- Rotor shaft of a servo motor, 3,000 rpm, 9 N m peak. 10,000 a year.
- Datum: motor's mounting face, z = 0, rearward positive.
- Output: 14 k6, 30 mm long, ahead of z = 0, no key, M5 centre thread.
- Fixed bearing: bore 15, z = 8.5 to 19.5, held in front by a 15 x 1 circlip.
- Brake hub: bore 17, z = 20 to 48, with a 5 mm key 12 mm long; 0.5 mm shims before and behind. Slides on from the front.
- Rotor pack: bore 20, z = 52.5 to 131.5, pressed on from the front.
- Floating bearing: bore 12, z = 164 to 174, pressed on from the rear.
- Encoder: blind bore 10, z = 180 to 190, held by a central M4 screw.
- Load: 350 N across the middle of the output, 70 N axially.

Everything threads on from one end or the other, so the diameters climb from both ends to a 24 mm collar that stops the rotor pack. It is turned from C45 bar, with bearing journals and output ground between the tapped centres.

The front steps are 14, 15, 17 and 20 mm, each with a lead-in. The rotor's seat is knurled to 20.08 mm, so the pack grips without a key. A 19.4 mm shoulder at z = 48.5 stops the brake hub through its shim, and the circlip's groove closes that stack at the front. Journals are k5, for a light press in the bearings' inner rings.

Undercuts 0.3 mm deep clear the corners at three steps. The one behind the front bearing is the weak point: 14.4 mm across, with 9.7 N m of bending, or 33 MPa, and 15 MPa of shear at peak torque. C45 carries that easily, notch included.

The part in OpenSCAD (millimetres):

```openscad
// Shaft.

$fn = 96;
eps = 0.01;

LEAD_IN = 0.5;
PITCH = [[3, 0.5], [4, 0.7], [5, 0.8]];
RUN_OUT = 2;
UNDERCUT_W = 1.1;  // at shoulders
UNDERCUT = 0.3;
FRONT_BEARING = [15, 35, 11];  // 6202, fixed: the brake's pilot clamps its outer ring
FRONT_BEARING_AT = 8.5;
FRONT_BEARING_END = FRONT_BEARING_AT + FRONT_BEARING[2];
REAR_BEARING = [12, 32, 10];  // 6201, floating
REAR_BEARING_AT = 164;
BEARING_GRIP = 0.004;
SHIM_T = 0.5;
CLIP_T = 1;
CLIP_SLOT = 1.1;
SHAFT_CLIP = [14.3, 2.2, 3.6];  // DIN 471 15: groove, width, lug
SHAFT_CLIP_AT = FRONT_BEARING_AT + FRONT_BEARING[2] - CLIP_T - FRONT_BEARING[2] + FRONT_BEARING[2];
SHEET_T = 0.5;
SHEETS = 150;
STACK_AT = 54.5;  // stacks are made up to their height within half a sheet
STACK_L = SHEET_T * SHEETS;
STACK_END = STACK_AT + STACK_L;
CORE_BORE = 20;
DISC_T = 2;
END_D = 14.006;
END_L = 30;
END_CHAMFER = 1;
CENTRE_THREAD = 12.5;
CENTRE_SINK_D = 7.5;
SHOULDER_D = 19.4;
KNURL_D = CORE_BORE + 0.08;
SHAFT_COLLAR_D = 24;
HUB_SEAT_D = 16.99;
TAIL_D = 16;
STUB_D = 9.98;
KNURL_AT = STACK_AT - DISC_T - 2.5;
SHAFT_COLLAR_AT = STACK_END + DISC_T;
HUB_SEAT_AT = 22;
HUB_L = 28;
TAIL_AT = 146;
STUB_AT = 175;
SHAFT_END = 190;
STUB_THREAD = 10;
STUB_SINK_D = 5.5;
KEY_W = 5;
KEY_L = 12;
KEYWAY = 3;
HUB_AT = FRONT_BEARING_END + SHIM_T;
HUB_END = HUB_AT + HUB_L;
KEY_AT = HUB_END - KEY_L;
HUB_STOP_AT = HUB_END + SHIM_T;
FRONT_JOURNAL = FRONT_BEARING[0] + BEARING_GRIP;
REAR_JOURNAL = REAR_BEARING[0] + BEARING_GRIP;
FRONT_GROOVES = [  // floor, from, to: a circlip's groove, then undercuts
    [SHAFT_CLIP[0], FRONT_BEARING_AT - CLIP_T, FRONT_BEARING_AT - CLIP_T + CLIP_SLOT],
    [FRONT_BEARING[0] - 2 * UNDERCUT, HUB_SEAT_AT - UNDERCUT_W, HUB_SEAT_AT],
    [CORE_BORE - 2 * UNDERCUT, SHAFT_COLLAR_AT - UNDERCUT_W, SHAFT_COLLAR_AT]
];
REAR_GROOVES = [
    [REAR_BEARING[0] - 2 * UNDERCUT, REAR_BEARING_AT, REAR_BEARING_AT + UNDERCUT_W]
];

// The shaft's outline from the drive end to the encoder stub; every step has a lead-in.
// Each step: diameter, z, rise and run of its lead-in.
FRONT_STEPS = [
    [END_D, -END_L, END_CHAMFER, END_CHAMFER],
    [FRONT_JOURNAL, 0, (FRONT_JOURNAL - END_D) / 2, LEAD_IN],
    [HUB_SEAT_D, HUB_SEAT_AT, LEAD_IN, 1],
    [SHOULDER_D, HUB_STOP_AT, 0.2, 0.2],
    [KNURL_D, KNURL_AT, (KNURL_D - SHOULDER_D) / 2, 1],
    [SHAFT_COLLAR_D, SHAFT_COLLAR_AT, 0.3, 0.3]
];
REAR_STEPS = [
    [STUB_D, SHAFT_END, LEAD_IN, -LEAD_IN],
    [REAR_JOURNAL, STUB_AT, 0.3, -0.8],
    [TAIL_D, REAR_BEARING_AT, 0.2, -0.2],
    [SHAFT_COLLAR_D, TAIL_AT, 0.3, -0.3]
];

function lean(depth, angle) = depth * tan(angle);

function reversed(points) = [for (i = [len(points) - 1 : -1 : 0]) points[i]];

function contour(steps) = [
    for (i = [0 : len(steps) - 1])
        let (r = steps[i][0] / 2, z = steps[i][1], rise = steps[i][2], run = steps[i][3])
        each concat(
            i > 0 && r - rise > steps[i - 1][0] / 2 + 0.01 ? [[steps[i - 1][0] / 2, z]] : [],
            [[r - rise, z], [r, z + run]]
        )
];

// All that lies between a contour and the axis.
module inside_of(points) {
    polygon(concat([[0, points[0][1]]], points, [[0, points[len(points) - 1][1]]]));
}

module ring_section(bore, outside, start, end) {
    translate([bore / 2, start])
        square([(outside - bore) / 2, end - start]);
}

// Half section of a tapped centre, going up from z = 0.
module tapped_centre(size, depth, sink) {
    core = size - lookup(size, PITCH);
    drilled = depth + RUN_OUT * lookup(size, PITCH);
    polygon([
        [0, -eps],
        [sink / 2, -eps],
        [sink / 2, 0],
        [size / 2, lean((sink - size) / 2, 60)],
        [size / 2, depth],
        [core / 2, depth],
        [core / 2, drilled],
        [0, drilled + 0.3 * core]
    ]);
}

module shaft_section() {
    difference() {
        inside_of(concat(contour(FRONT_STEPS), reversed(contour(REAR_STEPS))));
        for (groove = concat(FRONT_GROOVES, REAR_GROOVES))
            ring_section(groove[0], groove[0] + 2, groove[1], groove[2]);
        // tapped centres
        translate([0, -END_L])
            tapped_centre(5, CENTRE_THREAD, CENTRE_SINK_D);
        translate([0, SHAFT_END])
            mirror([0, 1])
                tapped_centre(4, STUB_THREAD, STUB_SINK_D);
    }
}

module keyway() {
    translate([0, HUB_SEAT_D / 2 - KEYWAY, KEY_AT])
        rotate([-90, 0, 0])
            linear_extrude(KEYWAY + eps)
                hull()
                    for (side = [-1, 1])
                        translate([0, side * (KEY_L - KEY_W) / 2])
                            circle(d = KEY_W);
}

difference() {
    rotate_extrude()
        shaft_section();
    keyway();
}
```
